Fixed under the rear edge of a sliding tool shelf, one at each side, this piece ends the shelf's travel at 220 mm by meeting a lug on the runner, and it must come off with a screwdriver so that the shelf can be taken out; two a bench make 600 a year. Measured from the shelf's middle, its rear edge and its underside, the lug reaches inward to 320.5 mm from the runner's face at 334.5 mm, lies 1.5 to 10 mm below, and has its rear face 238 mm forward when the shelf is home. A tray passes 11.5 mm below, the shelf has 4 mm holes 9 mm forward at 296 and 320 mm, under 9 mm of shelf and a 20 mm high strip, and a hard pull may put 100 N on one piece.

The lug's rear face is 238 mm forward and the travel 220 mm, so the block's front face belongs 18 mm ahead of the shelf's edge. An 18 mm wide beech strip, set flush with that edge, gives this directly. It is sawn to length, drilled in a jig and left bare.

At 8 mm thick it overlaps the lug by 6.5 mm in height and still clears the tray by 3.5 mm. Its outer end stops 2.5 mm short of the runner, which leaves 11.5 mm of overlap sideways. A pull of 100 N on that patch is 100 / (11.5 x 6.5) = 1.3 MPa.

Two countersunk 3.5 x 30 mm screws, 24 mm apart, keep the block from turning and reach 13 mm into the strip above the shelf. The block is 56 mm long with the grain along it, so there is wood beyond both holes.

The model, in CadQuery:

```python
"""Stop block, drawn upside down: z = 0 is the face against the shelf's underside, x runs inward from the outer end, y = 0 is mid-width."""

import cadquery as cq

SCREW_PLAY = 0.5
STOP_SCREW = (3.5, 30)
STOP_L = 56
STOP_T = 8
STOP_HOLES = (12, 36)
BOARD = 18

block = (
    cq.Workplane("XY")
    .box(STOP_L, BOARD, STOP_T, centered=(False, True, False))
    .faces(">Z")
    .workplane(origin=(0, 0, STOP_T))
    .pushPoints([(x, 0) for x in STOP_HOLES])
    .cskHole(STOP_SCREW[0] + SCREW_PLAY, 2 * STOP_SCREW[0], 90)
)

result = block
```
